Two copper blades of an isolating switch hang side by side with 28 between their inner faces. A pin of 9.95 passes through both, and in the middle an insulating link pushes and pulls it with a steel eye 12.7 wide. The eye's flat sides are 20 across.

The space on each side of the eye needs a spacer. It keeps the link central, and it stops the blades from bending together when a short circuit pulls them towards each other; that puts 1.7 kN on the spacer along the pin. The link must still turn freely. Indoor air, zinc-plated neighbours. Two go into each of three phases, so 3,000 a year.

Each gap is (28 - 12.7) / 2 = 7.65 wide. The sleeve is 7.25 long, so the link turns freely, and under a fault the blades close up by 0.8 at most before eye and sleeves stop them.

The bore of 10.1 runs on the 9.95 pin. The outside is 16, which lies wholly on the eye's 20 flat. Inside its chamfer the end face has 101 mm², so 1.7 kN presses on the soft copper with 17 MPa.

It is a plain ring with 0.4 chamfers, the same from both ends, so it can't be fitted wrongly. Free-cutting steel suits it: it is turned, bored and parted off from bar in one go, then tumbled and zinc-plated.

The part in build123d (millimetres):

```python
"""Link sleeve. Centres the link on its pin, and keeps a short circuit from pulling the blades together"""

from build123d import *

ZERO = Vector(0, 0)
T13 = 12.7
FLOAT = 0.2
BLADE_GAP = 28
HINGE_BORE = 10.1


def outline(corners, datum=ZERO):
    """A polygon through (u, v) or (u, v, corner radius), measured from the datum."""
    points = [Vector(c[0], c[1]) - datum for c in corners]
    with BuildSketch() as sketch:
        Polygon(*points, align=None)
        for radius in {c[2] for c in corners if len(c) > 2}:
            rounded = [p for p, c in zip(points, corners) if c[2:] == (radius,)]
            fillet([v for v in sketch.vertices() if any((Vector(v) - p).length < 1e-4 for p in rounded)], radius)
    return sketch.sketch


def half_section(corners, datum=0):
    """The outline (r, z) of a round piece, ready to revolve about z."""
    return Plane.XZ * outline(corners, Vector(0, datum))


def stepped(steps, bore=0, start=0, edge=0.5, mouth=0):
    """Half section of a turned piece from (diameter, length) steps, with chamfers on both ends and both mouths of its bore."""
    corners, z = [], start
    for diameter, length in steps:
        corners += [(diameter / 2, z), (diameter / 2, z + length)]
        z += length
    if edge:
        first, last = corners[0][0], corners[-1][0]
        corners = [(first - edge, start), (first, start + edge), *corners[1:-1], (last, z - edge), (last - edge, z)]
    inside = [(bore / 2, z - mouth), (bore / 2, start + mouth)] if mouth else []
    return half_section([(bore / 2 + mouth, start), *corners, (bore / 2 + mouth, z), *inside])


outside = 16
bore = HINGE_BORE
length = (BLADE_GAP - T13) / 2 - 2 * FLOAT
edge = 0.4

with BuildPart() as tube:
    revolve(stepped([(outside, length)], bore, edge=edge), Axis.Z)

result = tube.part
```
